Background: a cooking drum is tipped and rinsed above a cabinet. This part catches what misses the sink and forms the sunken part of the work surface.

Requirements, from the centre of the worktop's window and the worktop's underside:
- The window is 396 mm wide and 600 mm front to back, with 17 mm corners. The part is joined under its edge without a step that traps food.
- Supports lie 16 mm below the worktop's underside, and the part rests on them.
- A sink hangs beneath, centred 92 mm toward the front. Its flat flange starts outside an opening of 368 × 278 mm with 46 mm corners.
- It bears a 20 kg pot over the supports.
- Hot splashes, salt and detergent, wiped many times a day.
- 400 a year.

The surface has to wipe clean, so I want no welded corners inside it. I draw it from 1 mm 304 stainless: a laser-cut blank is pressed, trimmed, then opened for the sink. The draw is only 15 mm deep, which keeps the tool simple, and it saves grinding four corners on every tray.

Fifteen millimetres plus the sheet puts the underside on the supports at 16 mm. The recess is 386 × 590 mm inside. A 5 mm radius at its upper edge runs out exactly at the worktop's window, and a flange laps 8 mm under it for the weld. With the bare flange, the worktop's own sheet, 1.2 mm thick, would leave a step of that height there, over an open lap that traps food. So I have the tray TIG welded to the window's edge from above, all round, with enough filler to fill the step. The weld is ground flush with the worktop and then to a smooth slope, which meets the 5 mm radius about 3 mm inside the window. The price is some 2 m of seam to grind on every machine. The foot radius is 4 mm, open enough for a cloth.

The sink opening leaves about 5 mm of flat floor at each side, enough for the seam. The wide area lies behind the sink. The floor is level, which keeps sink and supports simple; the price is that some water must be wiped forward.

The model, in FreeCAD:

```python
"""Drip tray."""

import FreeCAD as App
import Part
from FreeCAD import Vector

THIN = 1.0
RECESS, RECESS_Y, RECESS_DEEP, RECESS_R, RECESS_EDGE = (386, 590), 359, 15, 12, 5
SINK, SINK_Y, SINK_R, SINK_EDGE = (356, 266), 267, 40, 6
LAP = 8  # of drawn flanges under their windows


def rounded_block(w, l, r, h):
    """A block with rounded upright edges, centred on the z axis, from z = -h up to z = 0."""
    block = Part.makeBox(w, l, h, Vector(-w / 2, -l / 2, -h))
    return block.makeFillet(r, [e for e in block.Edges if e.BoundBox.ZLength > h / 2])


def edges_within(shape, w, l, z):
    """The edges at height z that lie within a centred w x l rectangle."""
    tol = 1e-3
    return [
        e for e in shape.Edges
        if all(abs(v.Z - z) < tol and abs(v.X) < w / 2 + tol and abs(v.Y) < l / 2 + tol for v in e.Vertexes)
    ]


def bowl(size, corner, deep, foot_r, edge_r, flange, t=THIN):
    """A drawn bowl with its flange's top at z = 0; size, corner, deep and foot_r are those of the inside."""
    w, l = size
    wo, lo = w + 2 * t, l + 2 * t

    body = rounded_block(wo, lo, corner + t, deep + t)
    body = body.makeFillet(foot_r + t, edges_within(body, wo, lo, -deep - t))

    out = edge_r + flange
    rim = rounded_block(w + 2 * out, l + 2 * out, corner + out, t)
    body = body.fuse(rim).removeSplitter()
    body = body.makeFillet(edge_r - t, edges_within(body, wo, lo, -t))

    hollow = rounded_block(w, l, corner, deep)
    hollow = hollow.makeFillet(foot_r, edges_within(hollow, w, l, -deep))
    body = body.cut(hollow)
    return body.makeFillet(edge_r, edges_within(body, w, l, 0))


def tray_form(flange=LAP):
    return bowl(RECESS, RECESS_R, RECESS_DEEP, 4, RECESS_EDGE, flange)


TRAY_WINDOW = (SINK[0] + 2 * SINK_EDGE, SINK[1] + 2 * SINK_EDGE, SINK_R + SINK_EDGE)

part = tray_form()  # welded to the worktop from above, all round: the weld fills the window's step of 1.2 and is ground to a slope
window = rounded_block(*TRAY_WINDOW, 2 * RECESS_DEEP)
window.translate(Vector(0, SINK_Y - RECESS_Y, 0))

result = part.cut(window)
Part.show(result)
```
